A drone lands on two level carbon tubes, 16 mm in outside diameter. Each tube end needs a soft foot that closes the tube, grips the ground and takes the knock.

Measure from the tube's axis and its end face. In the middle of the tube sits a metal joint whose underside is 10 mm below the axis; it must stay at least 3 mm off flat ground. The tube is free for 100 mm from its end.

In a hard landing one foot may take 400 N. It sees wet grass, gravel, sun and 0 to 40 °C. The depot should be able to change it without tools or glue, yet it must not drop off in flight. We use 240 a year, and more as spares.

EPDM stands sun and water, and it can be pressed between two mould halves round a core, which suits a plain turned shape.

The largest diameter is 27 mm. That puts the tube's axis 13.5 mm above the ground and leaves 3.5 mm under the joint. Around the tube there is then 5.5 mm of rubber to take the knock.

The bore is 15.5 mm for a 16 mm tube. The rubber stretches by 3% and holds by its own grip over 21 mm of length, so the cap pushes on and pulls off by hand. A 4 mm floor closes the tube and keeps its edge from cutting through.

The outer end tapers to 21.6 mm with rounded edges, so that it rides over grass and stones. Toward the mouth the wall thins to 2.25 mm, which lets it stretch over the tube. A shallow groove runs round the outside.

CAD program (CadQuery, mm):

```python
"""Skid cap. z runs along the tube's axis from the cap's closed outer end; the tube's end face lies at z = 4, the cap's mouth at z = 25."""

import cadquery as cq

CAP_D = 27
LEG_D = 16
CAP_LENGTH, CAP_END = 25, 4

CAP_OUTSIDE = [(0, 0), (10.8, 0), (CAP_D / 2, 6), (CAP_D / 2, 12.5), (CAP_D / 2 - 0.9, 13.7), (CAP_D / 2, 15), (CAP_D / 2, 18), (10.3, 22), (10, CAP_LENGTH)]
CAP_BORE = LEG_D - 0.5  # grips the tube

cap = (
    cq.Workplane("XZ")
    .polyline(CAP_OUTSIDE + [(CAP_BORE / 2, CAP_LENGTH), (CAP_BORE / 2, CAP_END), (0, CAP_END)])
    .close()
    .revolve(360, (0, 0, 0), (0, 1, 0))
)
cap = cap.edges("%CIRCLE").edges("<Z").fillet(0.8)
cap = (
    cap.edges("%CIRCLE")
    .filter(lambda e: any(abs(e.Center().z - z) < 0.01 for z in (6, 18)))
    .fillet(2)
)

result = cap
```
